- A bright edging round the bottom of a robot's plastic body. It takes the scrapes from crates and shows the robot's outline.
- The edge it covers: a level rectangle, 414 x 528, corner radius 60. The wall is 4 thick and leans in 1.5° going up.
- It may stand out by 5 at most, as the lanes are narrow.
- The wall's cut lower edge should be hidden and protected.
- The body is ABS, which grows more with heat than metal does. No holes may be made in its visible face.
- One joint is acceptable, at the tail.
- 300 robots a year.

The same section runs all the way round, about 1.78 m per robot, so one small extrusion die serves some 530 m a year.

The section is an L. Its outer leg is 2.8 thick and stands 3 out from the wall, so it meets a crate before the wall does. Its foot, 1.9 thick, reaches 4 inward and covers the wall's cut edge. Both outer corners are chamfered 1.5, so the strip slides along an obstacle and doesn't hook.

Elastic glue holds it without holes. The section leaves 0.2 beside the wall and 0.1 under it for the glue, which gives a little as the ABS grows.

At the corners the profile, about 7 wide, bends round a radius of 60. That stretches its outside by about 4 %, so it is bent soft and aged to T6 afterwards, then powder-coated yellow. The ends meet at the tail with a gap of 1, which takes up length errors from four bends.

The part in build123d (millimetres):

```python
"""Trim."""

from functools import cache
from build123d import *

WIDTH, LENGTH, CORNER = 414, 528, 60  # at the skirt's edge
TRIM_SECTION = [(-4, -2), (1.5, -2), (3, -0.5), (3, 3), (1.5, 4.5), (0.2, 4.5), (0.2, -0.1), (-4, -0.1)]  # outward and up from the skirt's edge, with the glue's gap
TRIM_GAP = 1  # butt joint at the tail
LEFT = (1, 0, 0)
AFT = (0, 1, 0)


@cache
def make_trim():
    x, y = WIDTH / 2 - CORNER, LENGTH / 2 - CORNER
    with BuildPart() as trim:
        with BuildLine() as path:
            FilletPolyline((TRIM_GAP / 2, y + CORNER), (x + CORNER, y + CORNER), (x + CORNER, -y - CORNER), (-x - CORNER, -y - CORNER), (-x - CORNER, y + CORNER),
                           (-TRIM_GAP / 2, y + CORNER), radius=CORNER)
        with BuildSketch(Plane((TRIM_GAP / 2, y + CORNER, 0), x_dir=AFT, z_dir=LEFT)):
            Polygon(*TRIM_SECTION, align=None)
        sweep(path=path.wire())
    return trim.part


result = make_trim()
```
